We need the deck for the bottom of a wheeled outdoor cooker. It carries firewood, up to 30 kg, sometimes all in one place midway between supports.

The deck lies loose inside a welded frame with a clear opening of 1,330 × 500 mm. Taking the centre of the opening as datum, four level bearers cross the short way at 180 and 540 mm to either side. Each offers a flat top 30 mm wide, 10 mm below the top of the frame.

Wood must not slide about when the cart rolls over paving. It stands in rain, and water must not collect on the deck. One person should be able to lift it out for cleaning. The cooker's fire is well to one side, so heat is mild. We build 40 a year.

Light weight and rain both point to aluminium. In 3 mm 5052-H32 the deck weighs about 5 kg; the same sheet in steel would be 15 kg and would rust where it rubs on the bearers.

The worst load is 300 N across the deck midway between bearers 360 mm apart. That gives 300 × 360/4 = 27,000 N·mm on a section of 741 mm³, or 36 MPa, far below yield.

For grip I emboss raised bars 30 mm long and 2 mm high, in pairs that lean 45° alternately left and right, so wood meets an edge whichever way it slides. One embossing tool on a turret press makes them all, which suits this volume.

The sheet is 1,324 × 494 mm. That leaves 3 mm all round, enough to drop it in easily and to let water out at the edges.

The part in build123d (millimetres):

```python
"""Lower shelf."""

from build123d import *

THIN = 3
TUBE = 50
CART_L, CART_W = 1430, 600
INNER_L, INNER_W = CART_L - 2 * TUBE, CART_W - 2 * TUBE
TREAD_L, TREAD_W, TREAD_H, TREAD_PITCH, TREAD_COUNT = 30, 4, 2, 60, (22, 8)
TREAD_BARS, TREAD_STEP, DRAIN_GAP = 2, 15, 3  # bars in a block and their pitch
LOWER_SHELF = (INNER_L - 2 * DRAIN_GAP, INNER_W - 2 * DRAIN_GAP)
LOW = (Align.CENTER, Align.CENTER, Align.MIN)


def turned(point, angle):
    return Vector(point).rotate(Axis.Z, angle)


def tread_grids():
    """The treads lie in chequered blocks: for each bar of a block, the middle of its grid, its count and its angle."""
    across, deep = TREAD_COUNT
    return [(turned((0, (bar - (TREAD_BARS - 1) / 2) * TREAD_STEP), angle), count, angle)
            for count, angle in (((across, deep), 45), ((across - 1, deep - 1), -45)) for bar in range(TREAD_BARS)]


with BuildPart() as tread:
    with BuildSketch():
        SlotOverall(TREAD_L + 2 * TREAD_H, TREAD_W + 2 * TREAD_H)
    extrude(amount=TREAD_H, taper=45)
places = [Pos(middle) * at * Rot(0, 0, angle) for middle, count, angle in tread_grids()
          for at in GridLocations(TREAD_PITCH, TREAD_PITCH, *count)]
with BuildPart() as shelf:
    Box(*LOWER_SHELF, THIN, align=LOW)
    add([Pos(0, 0, THIN) * at * tread.part for at in places])
    add([at * tread.part for at in places], mode=Mode.SUBTRACT)

result = shelf.part
```
